We need a back for the cabinet of a circulating bath, 2,000 a year. It carries a handle, steadies the drain valve and lets out up to 50 m³/h of warm air from the compressor space.

From the cabinet's centre, x is to the right and y rearward; z is height above the bench. The side walls' inner faces are at x ±101.3. The base has a lip with its rear face at y 195.6, up to z 45, and M4 threads at x ±70, z 36. Its side rims end at z 28. The deck's skirt hangs behind the panel from z 420 to 401, inner face at y 198.8, with screws at x ±70, z 409.5.

The valve's neck, 20.96 mm across, comes through at x 55, z 220. One turn of its pipe thread moves it 1.4 mm up or down. Two lock nuts, 27 mm across flats, clamp it against knocks. The handle's M5 screws are at x ±60.5, z 354.5, and lift with 148 N. Inside, a steel plate of 150 × 60 × 1.5 mm under their heads spreads the handle's moment over the sheet.

Punched slots, straight folds and one thickness keep this a turret and brake job without a press tool. The sheet is 1.21 mm steel, powder-coated.

The panel is 202.2 mm wide, which leaves 0.2 mm to each side wall. Flanges 15 mm deep stiffen its long edges. It starts at z 28, level with the top of the base's side rims, and overlaps the base's lip by 17 mm for the lower screws.

The valve's hole is a slot 21.5 mm wide and 25 mm high. Sideways it leaves under 0.3 mm a side; upright it allows 2 mm each way, enough for one turn of the thread.

There are 34 air slots of 63 × 4.8 mm, about 101 cm², so the air leaves at 0.0139 / 0.0101 = 1.4 m/s. The highest ends at z 198, below the lock nuts, which therefore bear on whole sheet.

At the top, 5.4 mm holes take M4 clinch nuts. Their 2 mm bodies fill the gap to the skirt.

The model, in build123d:

```python
"""Rear panel."""

from build123d import *

T = 1.21
PLAY, SKIRT_PLAY = 0.2, 0.3  # between panels that slide together, and between the deck's skirt and the coated walls
CLINCH = {3: (4.2, 6.3, 1.5), 4: (5.4, 7.9, 2), 6: (8.7, 11, 4)}  # self-clinching nuts: hole, body, height
DECK_W = 208
DECK_L = 400
CAB_X = DECK_W / 2 - T - SKIRT_PLAY
CAB_Y = DECK_L / 2 - T - 2
DECK_SCREW_Z = 409.5
REAR_Z0, REAR_Z1, REAR_SCREW_XS, REAR_SCREW_Z = 28, 417, (-70, 70), 36
SLOT_L = 63
SLOT_W = 4.8
SLOT_PITCH = 76.5
SLOTS = [(s * SLOT_PITCH / 2, 230.5 - 27 * group - 7.8 * k) for s in (-1, 1) for group in range(7) for k in range(3)]
HANDLE_L = 132
HANDLE_LEG = 11
HANDLE_Z = 354.5
HANDLE_XS = (-(HANDLE_L - HANDLE_LEG) / 2, (HANDLE_L - HANDLE_LEG) / 2)
DRAIN_AT = (55, 85)
DRAIN_Z = 220
VALVE_NUT = (27, 5)
VALVE_SLOT = (25, 21.5)  # upright; it allows for a turn more or less of the taper threads
CUT = Mode.SUBTRACT


def facing(x, y, z, way):
    """A place whose z points along way."""
    turn = {"+x": (0, 90, 0), "-x": (0, -90, 0), "+y": (-90, 0, 0), "-y": (90, 0, 0), "+z": (0, 0, 0), "-z": (180, 0, 0)}
    return Location((x, y, z), turn[way])


def bent(plane, middle, t, length, radius=None):
    """Sheet t thick, bent along the line middle, and length long from the plane."""
    with BuildPart() as sheet:
        with BuildSketch(plane):
            with BuildLine():
                FilletPolyline(*middle, radius=radius or 1.5 * t)
            trace(line_width=t)
        extrude(amount=length, dir=plane.z_dir)
    return sheet.part


def holes(places, d, depth):
    with Locations(*places):
        Cylinder(d / 2, 2 * depth, mode=CUT)


a, b = CAB_X - 1.5 * T - PLAY, CAB_Y - T / 2
with BuildPart() as panel:
    add(bent(Plane.XY.offset(REAR_Z0), [(-a, CAB_Y - 15), (-a, b), (a, b), (a, CAB_Y - 15)], T, REAR_Z1 - REAR_Z0))
    with BuildSketch(Plane.XZ.offset(-b)):
        with Locations(*[(x, z) for x, z in SLOTS if z + SLOT_W < DRAIN_Z - VALVE_NUT[0] / 2]):
            SlotOverall(SLOT_L, SLOT_W)
        with Locations((DRAIN_AT[0], DRAIN_Z)):
            SlotOverall(*VALVE_SLOT, rotation=90)
    extrude(amount=T, both=True, mode=CUT)
    for xs, z, d in ((HANDLE_XS, HANDLE_Z, 5.5), (REAR_SCREW_XS, REAR_SCREW_Z, 4.5), (REAR_SCREW_XS, DECK_SCREW_Z, CLINCH[4][0])):
        holes([facing(x, b, z, "+y") for x in xs], d, T)

result = panel.part
```
